- Purpose: the lower line terminal of a 100 A outdoor fuse cutout. It takes current from a cast bronze hinge to the conductor.
- Datum: axis of the hinge's M10 carriage bolt, which has a 10 mm square neck, at the hinge's flat underside. x points forward, z up. The bolt's head clamps this part there.
- Conductor side: an upright face toward the insulator at x = -22, for an M10 lug or a line clamp. Clamp bolt at z = -35. The clamp is 34 mm high and 41 wide, with a 4 mm toe 14 mm above its bolt that stops it turning.
- Loads: 100 N from the conductor, and the clamp bolt's 27 N m.
- Keep clear: the fuse holder falls open in front and comes as near as x = 10 at z = -60.
- Rain, and copper or aluminium conductors.
- Yearly need: 20,000.

An angle does the job: one leg under the hinge, one hanging down as the terminal face. Brass strip 36 × 5 mm is ample. Beside the 11 mm clamp hole 125 mm² remain, which conduct about as well as 35 mm² of copper, or 2.9 A/mm² at 100 A. So copper isn't needed, and hard brass stands the clamp bolt better and costs less.

The conductor's 100 N, 35 mm below the seat, bends the strip with only about 23 MPa.

An 11 mm square hole holds the carriage bolt's neck, so the nut tightens with one spanner. A 5 mm hole above the clamp bolt takes the clamp's toe. The lower end turns forward as a short foot with a 6.5 mm hole, and stops 8 mm short of the falling holder.

The part is stamped with 5 mm bend radii. The toe's hole and the foot's lie close to bends and are drilled afterwards, so that they stay round. Tin plating suits both copper and aluminium.

The part in CadQuery (millimetres):

```python
"""Lower pad. Sizes are taken from the insulator's middle, x forward and z up; the brief's datum lies at x = 69, z = -272."""

import cadquery as cq

INSERT_Z = 256
FLAT_T = 12
LOWER_BOLT_X = 69
BOLT_HOLE = 11
BOLT_SQUARE = 11
CORNER_R = 3
PAD_W = 36
LOWER_PAD_T = 5
PAD_FRONT = 52
LOWER_CLAMP_Z = -307
FOOT_Z = -329
FOOT_TIP = 71.5
FOOT_HOLE = 6.5
FOOT_HOLE_X = 61
TOE_HOLE = 5
TOE_AT = 14
JOURNAL_Z = -303
ROOF_T = 10
ROOF_Z = -INSERT_Z - FLAT_T / 2 - JOURNAL_Z
LOWER_PAD_Z = JOURNAL_Z + ROOF_Z - ROOF_T - LOWER_PAD_T / 2
LOWER_PAD_OUTLINE = [
    (84, LOWER_PAD_Z + LOWER_PAD_T / 2),
    (PAD_FRONT - LOWER_PAD_T, LOWER_PAD_Z + LOWER_PAD_T / 2),
    (PAD_FRONT - LOWER_PAD_T, FOOT_Z - LOWER_PAD_T / 2),
    (FOOT_TIP, FOOT_Z - LOWER_PAD_T / 2),
    (FOOT_TIP, FOOT_Z + LOWER_PAD_T / 2),
    (PAD_FRONT, FOOT_Z + LOWER_PAD_T / 2),
    (PAD_FRONT, LOWER_PAD_Z - LOWER_PAD_T / 2),
    (84, LOWER_PAD_Z - LOWER_PAD_T / 2),
]

# Bent sheet with round corners
terminal = cq.Workplane("XZ").polyline(LOWER_PAD_OUTLINE).close().extrude(PAD_W / 2, both=True)
terminal = (
    terminal.edges("|Y")
    .filter(lambda e: abs(e.Center().x - PAD_FRONT) < 0.01)
    .fillet(LOWER_PAD_T)
)
terminal = (
    terminal.edges("|Y")
    .filter(lambda e: abs(e.Center().x - (PAD_FRONT - LOWER_PAD_T)) < 0.01)
    .fillet(2 * LOWER_PAD_T)
)
terminal = (
    terminal.edges("|Z")
    .filter(lambda e: e.Center().x > FOOT_TIP - 0.01)
    .fillet(CORNER_R)
)

# Square bolt hole in the top
bolt_square = (
    cq.Workplane("XY")
    .box(BOLT_SQUARE, BOLT_SQUARE, LOWER_PAD_T)
    .translate((LOWER_BOLT_X, 0, LOWER_PAD_Z))
)

# Clamp bolt and toe holes in the upright
clamp_hole = (
    cq.Workplane("YZ", origin=(PAD_FRONT, 0, LOWER_CLAMP_Z))
    .circle(BOLT_HOLE / 2)
    .extrude(-LOWER_PAD_T)
)
toe_hole = (
    cq.Workplane("YZ", origin=(PAD_FRONT, 0, LOWER_CLAMP_Z + TOE_AT))
    .circle(TOE_HOLE / 2)
    .extrude(-LOWER_PAD_T)
)

# Foot hole
foot_hole = (
    cq.Workplane("XY", origin=(FOOT_HOLE_X, 0, FOOT_Z + LOWER_PAD_T / 2))
    .circle(FOOT_HOLE / 2)
    .extrude(-LOWER_PAD_T)
)

result = terminal.cut(bolt_square).cut(clamp_hole).cut(toe_hole).cut(foot_hole)
```
